The front housing of a plug-in server drive carries its lever and release button. Datum, mm: x from the drive's centreline, to the right as seen from behind, y up from its underside, z back from the closed front.

- Steel plate behind at z 14.6; M2 thread-forming screws at x/y −15.9/3.3, 30.3/3.3, 30.3/11.7.
- Lever: pin 2 × 14 at x 30.5, z 6; knuckle 10.5 long, hook 4 high. It pushes the pin back with 60 N. Stop it 50° open. Shut, its front plate reaches back to z 2.4, and its rib, 2.4 thick, to z 6.5 at x −3.6.
- The steel cannot take that thrust; the drive's end can, at z 16.7, through a 2.2 hole at 29.4/7.5.
- Button: same pin at x −20.8, z 8.2; face 9.3 × 10, centred x −28.15.
- Lens, 7.8 across, at −10.8/7.5.
- Shielding strips clip over the top and bottom rear edges, 2 wide, at x −28.45, −8.65, 6.55 and 26.35. Two side contacts, 3 wide, at y 4.5 and 8.9, left.
- Bay: x −38.7 to 38.3.
- Airflow 1.1 l/s.
- 100,000 a year.

Thin walls, cored screw holes and a loaded pivot in one piece point to die-cast zinc. The rooms for lever, lens, air and button open to the front or rear with 1° draft, so the die parts along z.

Both pin holes are reamed to 1.97 mm in line through their cheeks, and the 2 mm pins press in.

A post 2 mm across stands beside the lever's pin, passes the steel plate and ends on the drive. It carries the 60 N in compression, on average 60 / 2.7 = 22 MPa at its tip.

A shoulder at x 32.1 stops the open lever. The front wall is 1.2 mm thick at the button, and its window has a dished rim 0.5 mm deep, so that a fingertip can follow the button in.

Notches 0.5 mm deep in the rear edge take the strips' clips, and two pockets in the left side let the side contacts slide.

The model, in FreeCAD:

```python
"""Bezel."""

import FreeCAD as App
import Part
from FreeCAD import Vector
from math import radians, tan

DRIVE_L = 100.2
DRIVE_H = 15
RIM_Z = 1.6
OUTER_DRAFT = 1.5
M2_PILOT = 1.8
PLUG_END, MID = 116.8, DRIVE_H / 2
PLATE_Z = 14.6
EMI_X = -1.05
CLIP_XS, CLIP_W, CLIP_ROOM = (-27.4, -7.6, 7.6, 27.4), 2, 0.5  # the band's clips go round the bezel's rear edge; a second strip lies on top
SIDE_YS = (3, 7.4)
SIDE_W = 3
BEZEL_XS, BEZEL_Y, NECK_XS, FACE_Z, STEP_Z, SHOULDER_Z = (-37.9, 35.3), -0.2, (-34, 33.1), 0.5, 3.5, 11
BLOCK_X, RECESS_Z, SEAT_XS, SEAT_Y, CHEEK_R, BEZEL_DRAFT = -21.7, 2.7, (-35.9, 33.4), 0.1, 3.9, 1
RIM_STEP, RIM_STEP_ZS = 0.15, (4.8, 7)
ROOM_Y, ROOM_XS, FACE_T, BACK_T, WEB_X, WEB_T = 1.4, (-36.1, 34), 1.2, 1.5, -3.6, 1.4
LAMP_ROOM_X, HUB_ROOM_X, HUB_ROOM_Z, CHEEK_Y = -17.9, 27.8, 9.8, 2.15
BEZEL_SCREWS = [(-15.9, 3.3), (30.3, 3.3), (30.3, DRIVE_H - 3.3)]
THRUST_X, THRUST_D = 29.4, 2  # a post beside the lever's pin passes the plate, and seats the plug by pushing on the drive itself
THRUST_Z = PLUG_END - DRIVE_L + (MID - THRUST_D / 2 - RIM_Z) * tan(radians(OUTER_DRAFT))
PIN_SEAT = 1.97
LEVER_AT = (30.5, 6)
HOOK_SLOT = 4.6
HOOK_STOP_X = 32.1
RING_X = -10.8
RIB_HALF = 1.2
RIB_TOP = 0.5
BUTTON_XS, BUTTON_HALF, BUTTON_DISH = (-32.8, -23.5), 5, 0.5
BUTTON_AT = (-20.8, 8.2)


def frustum(bottom, top, height):
    """A block on z = 0 about the z axis, between two rectangles given as (width, depth)."""
    (w0, d0), (w1, d1) = bottom, top
    wedge = Part.makeWedge(-w0 / 2, 0, -d0 / 2, -d1 / 2, -w1 / 2, w0 / 2, height, d0 / 2, d1 / 2, w1 / 2)
    return wedge.rotated(Vector(0, 0, 0), Vector(1, 0, 0), 90)


def patch(xs, ys, z, end, taper, radius=0):
    """A drafted block on a rectangle between two limits on each axis, from z to end; a negative taper widens it."""
    width, depth = [abs(b - a) for a, b in (xs, ys)]
    height = abs(end - z)
    flare = -height * tan(radians(taper))
    low, high = (0, flare) if end > z else (flare, 0)
    w0, d0 = width + 2 * low, depth + 2 * low
    w1, d1 = width + 2 * high, depth + 2 * high
    if radius:
        # two crossing blocks, with a quarter of a cone in each corner
        core_w, core_d = width - 2 * radius, depth - 2 * radius
        parts = [frustum((core_w, d0), (core_w, d1), height)]
        for i, j, angle in ((1, 1, 0), (-1, 1, 90), (-1, -1, 180), (1, -1, 270)):
            corner = Part.makeCone(radius + low, radius + high, height, Vector(0, 0, 0), Vector(0, 0, 1), 90)
            corner = corner.rotated(Vector(0, 0, 0), Vector(0, 0, 1), angle)
            parts.append(corner.translated(Vector(i * core_w / 2, j * core_d / 2, 0)))
        block = frustum((w0, core_d), (w1, core_d), height).multiFuse(parts).removeSplitter()
    else:
        block = frustum((w0, d0), (w1, d1), height)
    return block.translated(Vector(sum(xs) / 2, sum(ys) / 2, min(z, end)))


def across(y):
    """The mirror image of y about the carrier's middle, with y."""
    return y, DRIVE_H - y


def side_plane(x, z):
    """A point on the plane of the view from below, 1 mm under the drive's underside."""
    return Vector(x, -1, z)


def bezel_front():
    """What lies in front of the bezel, seen from below: the lever's recess, round the cheeks of its pivot."""
    x, z = LEVER_AT
    depth = DRIVE_H + 2
    recess = Part.makeBox(50 - BLOCK_X, depth, RECESS_Z + 5, side_plane(BLOCK_X, -5))
    recess = recess.makeFillet(1.5, [e for e in recess.Edges if abs(e.tangentAt(e.FirstParameter).y) > 0.9])
    outline = [(x, 0), (50, 0), (50, z + 2), (BEZEL_XS[1], z + 2), (x + CHEEK_R - 0.1, z), (x, z), (x, 0)]
    heel = Part.Face(Part.makePolygon([side_plane(*p) for p in outline])).extrude(Vector(0, depth, 0))
    cheeks = Part.makeCylinder(CHEEK_R, depth, side_plane(x, z), Vector(0, 1, 0))
    return recess.fuse(heel).removeSplitter().cut(cheeks)


def bezel_rooms():
    """The button's room, open to the rear, and those of lamp, air and hub, open to the front."""
    beyond = Part.makeBox(100, 100, 100, Vector(LAMP_ROOM_X, -50, PLATE_Z - 50))
    beyond = beyond.rotated(Vector(LAMP_ROOM_X, 0, PLATE_Z), Vector(0, 1, 0), 4)
    screw_x, screw_y = BEZEL_SCREWS[0]

    rear = patch((ROOM_XS[0], RING_X), across(ROOM_Y), PLATE_Z, FACE_Z + FACE_T, BEZEL_DRAFT, 0.5)
    for ys in zip(across(0), across(CHEEK_Y - 0.1)):  # the cheeks of the button's pin
        rear = rear.cut(patch((BUTTON_AT[0] - 2.4, RING_X), ys, BUTTON_AT[1] + 2.5, 0, -BEZEL_DRAFT, 0.5))
    rear = rear.cut(beyond)

    front = patch((BLOCK_X, WEB_X - WEB_T / 2), across(ROOM_Y), PLATE_Z, 0, -BEZEL_DRAFT, 0.5)
    front = front.fuse(patch((WEB_X + WEB_T / 2, HUB_ROOM_X), across(ROOM_Y), PLATE_Z, 0, -BEZEL_DRAFT, 0.4))
    # the left screw's boss
    front = front.cut(patch((BLOCK_X - 2, screw_x + 1.9), (-2, screw_y + 1.9), HUB_ROOM_Z, PLATE_Z, -BEZEL_DRAFT, 1.9))
    front = front.common(beyond)
    heel_z = LEVER_AT[1] + 1.6
    for xs, y, z in (((HUB_ROOM_X - 1, ROOM_XS[1]), CHEEK_Y, HUB_ROOM_Z),
                     ((HOOK_STOP_X, 40), CHEEK_Y - (HUB_ROOM_Z - heel_z) * tan(radians(BEZEL_DRAFT)), heel_z),  # open toward the heel
                     ((HUB_ROOM_X - 1, HOOK_STOP_X + 1), MID - HOOK_SLOT / 2, PLATE_Z - BACK_T)):  # between the right screws' bosses
        front = front.fuse(patch(xs, across(y), z, 0, -BEZEL_DRAFT, 0.5)).removeSplitter()
    # the hook's slot
    front = front.fuse(patch((HOOK_STOP_X, 40), across(MID - HOOK_SLOT / 2), PLATE_Z, LEVER_AT[1], -3)).removeSplitter()
    # a vee in the web centres the lever by its rib
    vee_z = LEVER_AT[1] + RIB_TOP + 0.4
    front = front.fuse(
        patch((WEB_X - WEB_T, WEB_X + WEB_T), across(MID - RIB_HALF - 0.2), vee_z, vee_z - LEVER_AT[1], -12)
    ).removeSplitter()
    return rear, front


drilled = True

rear_room, front_room = bezel_rooms()
bezel = patch((BEZEL_XS[0], BLOCK_X), across(BEZEL_Y), STEP_Z, FACE_Z, BEZEL_DRAFT)
bezel = bezel.makeChamfer(
    0.8,
    [e for e in bezel.Edges if abs(e.CenterOfMass.z - FACE_Z) < 0.01 and e.CenterOfMass.x < BLOCK_X - 1],
)
rims = [(xs, y, z) for xs, step in zip(zip(BEZEL_XS, SEAT_XS), RIM_STEP_ZS) for y, z in ((BEZEL_Y, step), (BEZEL_Y + RIM_STEP, SHOULDER_Z))]  # at both ends of the fingers' seat
for xs, y, z in (*rims, (BEZEL_XS, SEAT_Y, SHOULDER_Z), (NECK_XS, SEAT_Y, PLATE_Z), ((BLOCK_X - 1, BEZEL_XS[1]), SEAT_Y, FACE_Z + 0.8)):
    bezel = bezel.fuse(patch(xs, across(y), STEP_Z, z, BEZEL_DRAFT)).removeSplitter()
bezel = bezel.cut(bezel_front()).cut(rear_room).cut(front_room).removeSplitter()

for z, flare in ((FACE_Z + FACE_T, 3), (FACE_Z + BUTTON_DISH, 45)):  # the button's window, and its dished rim
    bezel = bezel.cut(
        patch((BUTTON_XS[0] - 1.2, BUTTON_XS[1] + 0.3), across(MID - BUTTON_HALF - 0.3), z, FACE_Z, -flare, 0.8)
    )
for y in SIDE_YS:  # the side fingers slide in pockets
    bezel = bezel.cut(
        patch((-40, BEZEL_XS[0] + 0.8), (y - 0.3, y + SIDE_W + 0.3), STEP_Z, STEP_Z + SHOULDER_Z, -BEZEL_DRAFT, 0.3)
    )
for x in CLIP_XS:  # notches for the fingers' clips
    for y in across(0):
        half_w, half_d = (CLIP_W + 0.3) / 2, ROOM_Y + 0.5
        bezel = bezel.cut(
            patch((EMI_X + x - half_w, EMI_X + x + half_w), (y - half_d, y + half_d), PLATE_Z - CLIP_ROOM, PLATE_Z, -10)
        )

pilot_l = PLATE_Z - HUB_ROOM_Z
for x, y in BEZEL_SCREWS:
    bezel = bezel.cut(
        Part.makeCone(
            M2_PILOT / 2, M2_PILOT / 2 - pilot_l * tan(radians(0.5)), pilot_l, Vector(x, y, PLATE_Z), Vector(0, 0, -1)
        )
    )
post_l = THRUST_Z - PLATE_Z
post = Part.makeCone(THRUST_D / 2, THRUST_D / 2 - post_l * tan(radians(2)), post_l, Vector(THRUST_X, MID, PLATE_Z))
bezel = bezel.fuse(post)
if drilled:
    for x, z in (LEVER_AT, BUTTON_AT):
        bezel = bezel.cut(Part.makeCylinder(PIN_SEAT / 2, DRIVE_H + 2, side_plane(x, z), Vector(0, 1, 0)))

result = bezel.removeSplitter()
Part.show(result)
```
